In a leg brace, a knee bar floats lengthwise on four grooved wheels. This plate ties the wheels' axles together over a flat base and ends the bar's travel. We need 4 a year.

Datum: midway between the near pair of axles, y away from the knee.
- Axles, M5, at x ±15.5, y 0 and y 120. Wheels are 30 mm in diameter.
- The plate's underside is 8 mm above the base. The near wheels lie under it; the far wheels lie on top, over 8 mm posts with 7 mm spigots that the plate must hold.
- A runner and a rail, each 10 mm wide, pass 2 mm below and 2 mm above it. A round-ended block, 46 × 8 mm, joins them through the plate, centred on y 48, and must stop after 15 mm each way.
- A 3 mm elastic cord crosses the bar at y 76 and must draw it away from the knee; both its ends are held here.
- Side load 167 N at each wheel pair. Sweat and daily handling.

Sweat and a thin space between moving parts point to stainless sheet: 1.5 mm of 304, laser-cut and bent, with no tooling to pay for.

Flat, a sheet this thin would flex between the axles. Both long edges are turned down 8.5 mm overall, which makes the slotted section over thirty times stiffer. The flanges run only from y 18 to 98, so they miss the near wheels, and they end 1 mm above the base. Round ears of 9 mm radius carry the axle holes: 5.5 mm for the near screws, and 7 mm, reamed, for the posts' pressed spigots.

The slot is 76 mm long, the block's 46 plus twice 15, so its ends are the stops. At 9 mm wide it leaves the block 0.5 mm a side. Each cord end passes a 4 mm hole at y 101, beyond the bar's eye so that it pulls the right way, and is knotted at a second hole at y 24. That leaves 77 mm of cord along the plate for a soft pull.

CAD program (OpenSCAD, mm):

```openscad
// Slide plate.

$fn = 96;
eps = 0.01;

SLIDE_TRAVEL = 15;  // each way
CLEAR_5 = 5.5;
WHEEL_GAUGE = 31;
WHEEL_SPAN = 120;
AXLES = [for (y = [0, WHEEL_SPAN], side = [-1, 1]) [side * WHEEL_GAUGE / 2, y]];
POST_SPIGOT_D = 7;
PLATE_W = 46;
PLATE_T = 1.5;
PLATE_EAR = 9;
FLANGE_FROM = 18;
FLANGE_TO = 98;
FLANGE_H = 8.5;
STOP_Y = 48;
STOP_L = 46;
STOP_SLOT_W = 9;
CORD_D = 3;
CORD_EYE = [14, 101];
CORD_KNOT = [11, 24];

half = PLATE_W / 2;
web = half - 2 * PLATE_T;
low = PLATE_T - FLANGE_H;

// Upright slot, centred, with its length measured over the round ends.
module slot(length, width) {
    hull()
        for (side = [-1, 1])
            translate([0, side * (length - width) / 2])
                circle(d = width);
}

module plate_outline() {
    difference() {
        union() {
            translate([-web, 0])
                square([2 * web, WHEEL_SPAN]);
            for (p = AXLES)
                translate(p) circle(PLATE_EAR);
        }
        for (p = AXLES)
            translate(p) circle(d = CLEAR_5);
        for (i = [2, 3])
            translate(AXLES[i]) circle(d = POST_SPIGOT_D);
        translate([0, STOP_Y])
            slot(STOP_L + 2 * SLIDE_TRAVEL, STOP_SLOT_W);
        for (side = [-1, 1], p = [CORD_EYE, CORD_KNOT])
            translate([side * p[0], p[1]])
                circle(CORD_D / 2 + 0.5);
    }
}

// Channel section with upper corners of radius r about the bend centres.
module bend(r, bottom) {
    hull() {
        for (side = [-1, 1])
            translate([side * web, -PLATE_T]) circle(r);
        translate([-web - r, bottom])
            square([2 * (web + r), -PLATE_T - bottom]);
    }
}

// Both bent flanges, each reaching a little way into the web.
module flanges() {
    difference() {
        bend(2 * PLATE_T, low);
        bend(PLATE_T, low - 1);
        square([2 * (web - PLATE_T), 4 * FLANGE_H], center = true);
    }
}

union() {
    linear_extrude(PLATE_T)
        plate_outline();
    translate([0, FLANGE_TO, 0])
        rotate([90, 0, 0])
            linear_extrude(FLANGE_TO - FLANGE_FROM)
                flanges();
}
```
